This gear takes the torque of a reducer's first planetary carrier into the second stage. Measure from the front face of the first carrier's plate, with forward meaning away from the motor.

- Rear joint: the carrier's bore has 18 splines of the same module and pressure angle as the gear, Ø23.5 at the roots and Ø21.25 at the tips. It runs from 4 mm in front of the datum to 6.5 mm behind it.
- Three 27-tooth planets, module 1.25, pressure angle 20°, 16 mm wide, lie from 6.4 to 22.4 mm in front. Centre distance 28.125 mm.
- The next carrier's plate starts 23 mm in front.
- 24 N·m at peak, reversing; 600 rpm; grease.
- The joint must not rattle or come apart in service.
- 600 a year, without grinding of tooth flanks.

The splines match the gear's own teeth, so one hobbing pass can make both. The 18 teeth run the whole length of the part. Over the rear 10.25 mm their tips are turned down from Ø25 to Ø23.53, and that end becomes the spline.

It presses into the carrier on its tips with 0.03 mm of grip, which centres it and holds it axially. If the grip ever slips, the flanks take the torque. They have 0.025 mm of play in the bore, which would rattle as the torque reverses, so the end is pressed in with retaining compound, which fills that play.

The full teeth are 18.4 mm long. They cover the planets' 16 mm, end 0.6 mm short of the next carrier's plate and butt against the front of the splined bore.

Each planet takes 24 / (3 × 0.01125) = 710 N. The material is 16MnCr5, case-hardened for the flanks, which are honed afterwards. The pressed end is ground, and a groove 0.9 mm wide and 0.2 mm deep in the corner at its shoulder lets the wheel run out. Without it, the radius that the wheel leaves there would keep the full teeth off the bore's sharp front edge, by about its own size. The groove and the end's chamfer leave 9 mm of the tips to grip. Strength in torsion is no concern: the 19.4 mm root sees about 17 MPa.

CAD program (build123d, mm):

```python
"""Second sun. z = 0 is the front end of its teeth, 22.4 mm in front of the brief's datum; z rises toward the motor."""

from collections import namedtuple
from math import acos, cos, degrees, pi, radians, sin, tan
from build123d import *

Ring = namedtuple("Ring", "bore d width")
Stage = namedtuple("Stage", "module sun planet face cage washer_d carrier_d plate length window_w window_r throat_d")
lead_in = 0.5
edge_break = 0.3
press_grip = 0.03
taper_bearing = Ring(40, 68, 19)
rear_cup_x = 88
hub_x = 200
sun_shank_d, sun_shank_l = 12, 13
pressure_angle = 20
thinning = 0.025  # of each gear's teeth, so 0.05 backlash in each mesh: 7.6 arcmin at the output
stages = [Stage(1, 18, 27, 12, Ring(10, 14, 10), 20, 68, 6.5, 23.5, 35, 4.5, 30),
          Stage(1.25, 18, 27, 16, Ring(12, 16, 13), 24, 86, 7.5, 29.5, 43, 5, 34.4),
          Stage(1.25, 24, 24, 25, Ring(15, 19, 24), 23, 86, 8, 39.5, 40, 5, 34.4)]
first, second, third = stages
disc_gap = 1
sun_gap = 0.6
pin_sunk = 0.25
carrier_boss_l = 4
carrier_shoulder_l = 1
spline_stub, spline_depth = 0.4, 0.5  # modules above and below the pitch circle
sun_relief_w, sun_relief_depth = 0.9, 0.2  # the grinding wheel runs out here, so that the full teeth seat on the bore's sharp edge
third_x = rear_cup_x + taper_bearing.width + carrier_shoulder_l
second_x = third_x + third.length + disc_gap
first_x = second_x + second.length + disc_gap
carrier_x = {first: first_x, second: second_x, third: third_x}
sun_x = {s: carrier_x[s] + s.plate + sun_gap for s in stages}


def tip_d(module, teeth):
    return module * (teeth + 2)


def polar(r, angle):
    return r * cos(radians(angle)), r * sin(radians(angle))


def spline_d(s):
    """Major and minor diameter of the spline on this stage's sun: its own teeth, turned down."""
    return s.module * (s.sun + 2 * spline_stub), s.module * (s.sun - 2 * spline_depth)


def sun_outside(s):
    if s is first:
        teeth_l, tail_d, tail_l = hub_x - sun_x[s], sun_shank_d + press_grip, sun_shank_l
    else:
        driver = stages[stages.index(s) - 1]
        teeth_l, tail_d, tail_l = carrier_x[driver] - carrier_boss_l - sun_x[s], spline_d(s)[0] + press_grip, carrier_boss_l + driver.plate - pin_sunk
    d = tip_d(s.module, s.sun)
    return [(d, 0, lead_in), (d, teeth_l), (tail_d, teeth_l, -lead_in) if s is first else (tail_d, teeth_l), (tail_d, teeth_l + tail_l, edge_break)]


def section(outside, inside=None):
    """Half the section of a turned piece."""
    inside = inside or [(0, outside[0][1]), (0, outside[-1][1])]
    if inside[0][0] == 0 and inside[0][1] > outside[0][1]:
        inside = [(0, outside[0][1])] + inside
    corners = outside + [p for p in inside[::-1] if p not in outside]
    with BuildSketch(Plane.XZ) as half:
        Polygon(*[(d / 2, z) for d, z, *_ in corners], align=None)
        for d, z, edge in (c for c in corners if len(c) == 3):
            corner = half.vertices().sort_by_distance((d / 2, z, 0))[0]
            chamfer(corner, edge) if edge > 0 else fillet(corner, -edge)
    return half.sketch


def band(bore, d, z, width):
    """Half the section of a plain ring or groove."""
    return section([(d, z), (d, z + width)], [(bore, z), (bore, z + width)])


def involute(module, teeth, r, thinner):
    """Half the angle of a spur tooth at the radius r."""
    alpha = radians(pressure_angle)
    roll = acos(min(module * teeth / 2 * cos(alpha) / r, 1))
    return pi / 2 / teeth - thinner / module / teeth + tan(alpha) - alpha - tan(roll) + roll


def flank(module, teeth, r0, r1, thinner, count=5):
    radii = [r0 + (r1 - r0) * (k / (count - 1)) ** 1.5 for k in range(count)]
    return [(r, degrees(involute(module, teeth, r, thinner))) for r in radii]


def spur_teeth(module, teeth):
    """The outline of a hobbed gear with a tooth on +x; the tips stand past the blank."""
    pitch_r, step = module * teeth / 2, 360 / teeth
    side = flank(module, teeth, max(pitch_r * cos(radians(pressure_angle)), pitch_r - 0.85 * module), pitch_r + 1.1 * module, thinning)
    with BuildSketch() as outline:
        with BuildLine():
            for k in range(teeth):
                Spline(*[polar(r, k * step - a) for r, a in side])
                Line(polar(side[-1][0], k * step - side[-1][1]), polar(side[-1][0], k * step + side[-1][1]))
                Spline(*[polar(r, k * step + a) for r, a in side[::-1]])
                ThreePointArc(polar(side[0][0], k * step + side[0][1]), polar(pitch_r - 1.25 * module, (k + 0.5) * step), polar(side[0][0], (k + 1) * step - side[0][1]))
        make_face()
    return outline.sketch


outside = sun_outside(second)
inside = None
module = second.module
teeth = second.sun
tail_d, shoulder_z = outside[2]

with BuildPart() as part:
    revolve(section(outside, inside), Axis.Z)
    revolve(band(tail_d - 2 * sun_relief_depth, tail_d + 1, shoulder_z, sun_relief_w), Axis.Z, mode=Mode.SUBTRACT)
    extrude(Pos(Z=-1) * spur_teeth(module, teeth), outside[-1][1] + 2, dir=(0, 0, 1), mode=Mode.INTERSECT)

result = part.part
```
